- Covers the encoder plug on a servo motor and leads its cable out sideways, sealed to IP65.
- Datum: centre of the metal seat; x away from the cable's exit, z up.
- Seat: flat, 12.4 x 21.2 (x by y), with M2 threads at (±4, ±8.3). The screws are 6 long and need 3.5 in the metal.
- Between seat and outlet lies a rubber gasket, 1 thick and 12.6 wide.
- Plug: x from -0.7 to 3.5, 8 wide, 10.4 high, upper edges bevelled 0.8. It must not work loose.
- Cable 5.8 across, leaving along -x at z = 6.1, pulled with up to 80 N.
- Gland nut M9 x 0.75, 11.8 across, from x = -4.6 to -13.9; it presses an 8.2 mm rubber bush on the outlet's end.
- 50,000 a year, flame-retardant.

A small closed hood with a neck is a moulding job. I use glass-filled, flame-retardant PBT, which stays stiff under the screws. The neck's thread is cut after moulding, so no part of the mould has to carry a thread.

The walls are 1.2 mm. The roof clears the plug by 0.1 mm, so the fitted outlet keeps it from backing out. The shoulders are rounded 3 mm outside and 1.8 inside, which holds the wall even.

Behind the plug the draft and the rounded corners set the hood's length. With the hood's back at x = 4.8, its rear wall would start at x = 3.6 inside, but the 0.6° draft would bring it to 3.49 at the plug's top, where the plug reaches 3.5, and the room's rounded corners would bite up to 0.03 mm into the plug. I therefore put the back at x = 5.0, with the same 1.2 mm wall; that leaves at least 0.15 mm.

The flange is 2.5 mm thick, so a 6 mm screw leaves 3.5 in the metal. A channel 0.8 deep under it squeezes the 1 mm gasket by a fifth, while the two screwed rails beside it sit directly on the seat.

The nut reaches down to 0.2 mm above the seat. I therefore open the flange between the rails, 12.8 wide, so that the nut can turn. The neck has a 6.2 mm bore for the cable, and its end face carries the bush.

The model, in FreeCAD:

```python
"""Encoder outlet."""

import math
import FreeCAD as App
import Part
from FreeCAD import Vector

M2_CLEAR = 2.2
SIGNAL = dict(box=(-3.8, 5, 11.6, 11.7), rounds=(1, 3), plate=(12.4, 21.2), screws=(8, 16.6), gap=12.8, deck=-4.1, nut=-4.6, cable=6.1, thread=2.6)
OUTLET_WALL = 1.2
PLATE_T = 2.5
PLATE_R = 2.2
ROOM_R = 0.8
BAND = 2
RIB_W = 1.8
GASKET_GAP = 0.8
GLAND_D = 9
GLAND_L = 5.7
GLAND_BORE = 6.2
SADDLE_D = 8
NUT_GAP = 0.3
X = Vector(1, 0, 0)


def lean(height, angle):
    return height * math.tan(math.radians(angle))


def rounded_rectangle(length, width, radius, x=0, z=0):
    """Wire around (x, 0) at height z."""
    a, b = length / 2, width / 2
    edges = []
    corners = [(a - radius, b - radius, 0), (radius - a, b - radius, 90),
               (radius - a, radius - b, 180), (a - radius, radius - b, 270)]
    arcs = []
    for cx, cy, start in corners:
        points = []
        for angle in (start, start + 45, start + 90):
            t = math.radians(angle)
            points.append(Vector(x + cx + radius * math.cos(t), cy + radius * math.sin(t), z))
        arcs.append(points)
    for i, points in enumerate(arcs):
        edges.append(Part.Arc(*points).toShape())
        edges.append(Part.makeLine(points[2], arcs[(i + 1) % 4][0]))
    return Part.Wire(edges)


def tapered_block(length, width, radius, height, angle, x=0, z=0):
    d = lean(height, angle)
    bottom = rounded_rectangle(length, width, radius, x, z)
    top = rounded_rectangle(length - 2 * d, width - 2 * d, radius - d, x, z + height)
    return Part.makeLoft([bottom, top], True, True)


def shoulders(width, top, radius, front, rear):
    """What a round takes off the two top edges of a box, from front to rear."""
    side = width / 2
    low = top - radius
    flat = side - radius
    m = radius * math.sqrt(0.5)
    outside = Part.makePolygon([
        Vector(front, side, low),
        Vector(front, side + 1, low),
        Vector(front, side + 1, top + radius),
        Vector(front, -side - 1, top + radius),
        Vector(front, -side - 1, low),
        Vector(front, -side, low),
    ])
    outline = Part.Wire([
        Part.Arc(Vector(front, -side, low), Vector(front, -flat - m, low + m), Vector(front, -flat, top)).toShape(),
        Part.makeLine(Vector(front, -flat, top), Vector(front, flat, top)),
        Part.Arc(Vector(front, flat, top), Vector(front, flat + m, low + m), Vector(front, side, low)).toShape(),
        *outside.Edges,
    ])
    return Part.Face(outline).extrude(Vector(rear - front, 0, 0))


def outlet_room(box, rounds):
    front, rear, width, top = box
    room = tapered_block(rear - front - 2 * OUTLET_WALL, width - 2 * OUTLET_WALL, ROOM_R,
                         top - OUTLET_WALL, 0.6, x=(front + rear) / 2)
    if rounds[1]:
        room = room.cut(shoulders(width - 2 * OUTLET_WALL, top - OUTLET_WALL, rounds[1] - OUTLET_WALL, front, rear))
    return room


def cable_way(box, nut, cable):
    start = box[0] + OUTLET_WALL + 0.5
    length = start - nut + GLAND_L
    return Part.makeCone(GLAND_BORE / 2, GLAND_BORE / 2 + lean(length, 0.6), length, Vector(start, 0, cable), -X)


def outlet(box, rounds, plate, screws, gap, deck, nut, cable, thread):
    front, rear, width, top = box
    tip = nut + NUT_GAP - GLAND_L
    housing = tapered_block(rear - front, width, rounds[0], top - PLATE_T, 0.8, x=(front + rear) / 2, z=PLATE_T)
    housing = housing.makeFillet(0.7, [e for e in housing.Edges if e.CenterOfMass.z > top - 0.01])
    if rounds[1]:  # round shoulders, up to a square band at the back
        housing = housing.cut(shoulders(width, top, rounds[1], front, rear - BAND))

    # two rails take the screws; the gasket lies between them
    rails = Part.Face(rounded_rectangle(*plate, PLATE_R)).extrude(Vector(0, 0, PLATE_T))
    cuts = [Part.makeBox(plate[0], gap, PLATE_T + 2, Vector(deck - plate[0], -gap / 2, -1))]
    for x in (-screws[0] / 2, screws[0] / 2):
        for y in (-screws[1] / 2, screws[1] / 2):
            cuts.append(Part.makeCylinder(M2_CLEAR / 2, PLATE_T + 2, Vector(x, y, -1)))
    cuts.append(Part.makeBox(2 * plate[0], gap, GASKET_GAP + 1, Vector(-plate[0], -gap / 2, -1)))
    for tool in cuts:
        rails = rails.cut(tool)
    housing = housing.fuse(rails).removeSplitter()

    # saddle with its rib, then the neck, whose M9 x 0.75 thread is cut after moulding
    r = SADDLE_D / 2
    depth = front - deck + 1
    foot = PLATE_T - 0.5
    sides = Part.makePolygon([
        Vector(deck, -r, cable),
        Vector(deck, -r, foot),
        Vector(deck, r, foot),
        Vector(deck, r, cable),
    ])
    arch = Part.Arc(Vector(deck, r, cable), Vector(deck, 0, cable + r), Vector(deck, -r, cable)).toShape()
    saddle = Part.Face(Part.Wire([*sides.Edges, arch])).extrude(Vector(depth, 0, 0))
    rib = Part.makeBox(depth, RIB_W, top - cable, Vector(deck, -RIB_W / 2, cable))
    housing = housing.fuse(saddle.fuse(rib)).removeSplitter()

    neck = Part.makeCylinder(r, deck - tip, Vector(tip, 0, cable), X)
    neck = neck.fuse(Part.makeCylinder(GLAND_D / 2, thread, Vector(tip, 0, cable), X)).removeSplitter()
    neck = neck.makeChamfer(0.5, [e for e in neck.Edges if e.CenterOfMass.x < tip + 0.01])
    housing = housing.fuse(neck).removeSplitter()

    housing = housing.cut(outlet_room(box, rounds))
    housing = housing.cut(cable_way(box, nut, cable))
    return housing.removeSplitter()


result = outlet(**SIGNAL)
Part.show(result)
```
